Our delivery robot rolls on swivel wheels and can be pushed over by a guest. Design the foot that hangs at its front, one on each side, normally off the floor, and catches it when it tips forward.

The robot weighs 74 kg loaded, and all of it may land on one foot. The foot hangs from a plate 8 mm thick whose underside is 100 mm above the floor. The plate has a 6.6 mm hole at the foot's centre, countersunk on top, where nothing may stand proud. 

That centre lies 98 mm ahead of where the front wheels touch the floor. The foot must pass door strips 5 mm high and the start of a 1 in 12 ramp. A plastic shell stands 11 mm outside the centre; the foot should back it against kicks. We need 400 a year.

The ramp sets the length. The foot's front edge is about 105 mm ahead of the wheels, where a 1 in 12 ramp has risen 8.7 mm. A gap of 10 mm clears that by 1.3 mm, and a door strip by 5 mm, before the wheels' treads squash. From a plate at 100 mm, the foot is therefore 90 mm long.

It is turned from 16 mm aluminium bar. That leaves 3 mm to the shell, so a kick is backed before the shell bends far. The robot lands tilted, on the foot's edge. With all of its 730 N there, 7 mm off the axis, the bar sees about 16 MPa.

The top has a blind M6 thread, 20 mm deep. An M6 x 25 countersunk screw reaches 17 mm into it and stays flush with the plate. A 1 mm chamfer breaks the lower edge that meets the floor, and a 0.5 mm one the upper.

The part in FreeCAD (millimetres):

```python
"""Front skid. It hangs down from z = 0, the plate's underside; the floor is at z = -100."""

import FreeCAD as App
import Part
from FreeCAD import Vector

PITCH = {3: 0.5, 4: 0.7, 5: 0.8, 6: 1, 8: 1.25, 12: 1.75}
LEAD = 0.5  # lead-in chamfer
CASTER_H = 100
SKID_D = 16
SKID_EDGE = 1
SKID_TAP = 20
FRONT_SKID_GAP = 10
PLATE_Z = CASTER_H


def rod(d, start, end):
    """A round bar along z."""
    return Part.makeCylinder(d / 2, end - start, Vector(0, 0, start))


def drilled(d, deep):
    """A drilled hole with its point, going down from z = 0."""
    point = Part.makeCone(0, d / 2, 0.3 * d, Vector(0, 0, -deep - 0.3 * d))
    return rod(d, -deep, 0).fuse(point)


def core(d):
    """The drill for a coarse metric thread."""
    return round(d - PITCH[d] + 0.01, 1)


def tapped(d, deep):
    """A blind tapped hole, drilled three pitches deeper than its thread."""
    return drilled(core(d), deep + 3 * PITCH[d]).fuse(rod(d, -deep, 0)).removeSplitter()


def rim(shape, z):
    """The edges lying at height z."""
    return [e for e in shape.Edges if abs(e.CenterOfMass.z - z) < 1e-4]


gap = FRONT_SKID_GAP

hole = tapped(6, SKID_TAP)
part = rod(SKID_D, gap - PLATE_Z, 0)
part = part.makeChamfer(SKID_EDGE, rim(part, gap - PLATE_Z))
part = part.makeChamfer(LEAD, rim(part, 0))

result = part.cut(hole).removeSplitter()
Part.show(result)
```
